A rim lock's deadbolt needs the solid end that enters the door frame. It slides 25 mm through a 36.6 x 10.6 mm window in a 1.5 mm steel forend and is flush with the forend's outer face when withdrawn. Counted back from that face in this position, a 2.5 mm driving plate begins at 26 mm, flush with the bolt's room side, and is held by 4 mm rivets at 32.1 mm (10 mm above the window's centre) and 31.9 mm (1 mm below it), while a turning cam sweeps to within 36.5 mm. Thrown, the end must take 1 kN lengthways and 3 kN sideways 3 mm outside the forend, in air that may be damp; the works needs 50,000 a year.

The window sets the section: 36 x 10 mm leaves 0.3 mm a side. The length is 36 mm, which stops 0.5 mm short of the cam's sweep and still keeps 11 mm behind the forend's outer face when the bolt is thrown.

S235 flat bar comes in this section, so the piece is only sawn, milled and drilled, then nickel plated against damp. A step 10 mm long and 2.5 mm deep takes the driving plate flush. Its shoulder meets the plate's front edge, so end pressure goes straight into the plate instead of shearing the rivets.

Sideways, the load bears on the forend with 3,000 / (36 x 1.5) = 56 MPa. Under the step 7.5 mm of thickness remains; a prying moment of 11 N·m gives at most about 42 MPa there, across the rivet holes. The rivet holes are 4.1 mm. A 0.6 mm chamfer round the front end leads the bolt into the frame.

The model, in CadQuery:

```python
"""Bolt head.

x runs from its inner end toward the frame, y up from the window's centre; z = 0 is its room side.
BACKSET (to the forend's outer face), BOLT_RISE (to the window's centre) and the rivets' places count from the cam's axis, with the bolt withdrawn.
"""

import cadquery as cq

BACKSET = 50
PLAY = 0.1
BOLT_H = 36
BOLT_T = 10
BOLT_RISE = 19
BOLT_L, BOLT_CHAMFER, STEP_L, TAIL_T = 36, 0.6, 10, 2.5
BOLT_HEEL = BACKSET - BOLT_L
RIVET_D = 4
PIVOT_RIVET = (17.9, 29)
STOP_RIVET = (18.1, 18)

step = (
    cq.Workplane("XY", origin=(0, 0, -TAIL_T))
    .box(STEP_L, BOLT_H, TAIL_T, centered=(False, True, False))
)

result = (
    cq.Workplane("XY", origin=(0, 0, -BOLT_T))
    .box(BOLT_L, BOLT_H, BOLT_T, centered=(False, True, False))
    .faces(">X")
    .edges()
    .chamfer(BOLT_CHAMFER)
    .cut(step)
    .faces(">Z")
    .workplane(origin=(0, 0, 0))
    .pushPoints([(x - BOLT_HEEL, y - BOLT_RISE) for x, y in (PIVOT_RIVET, STOP_RIVET)])
    .hole(RIVET_D + PLAY)
)
```
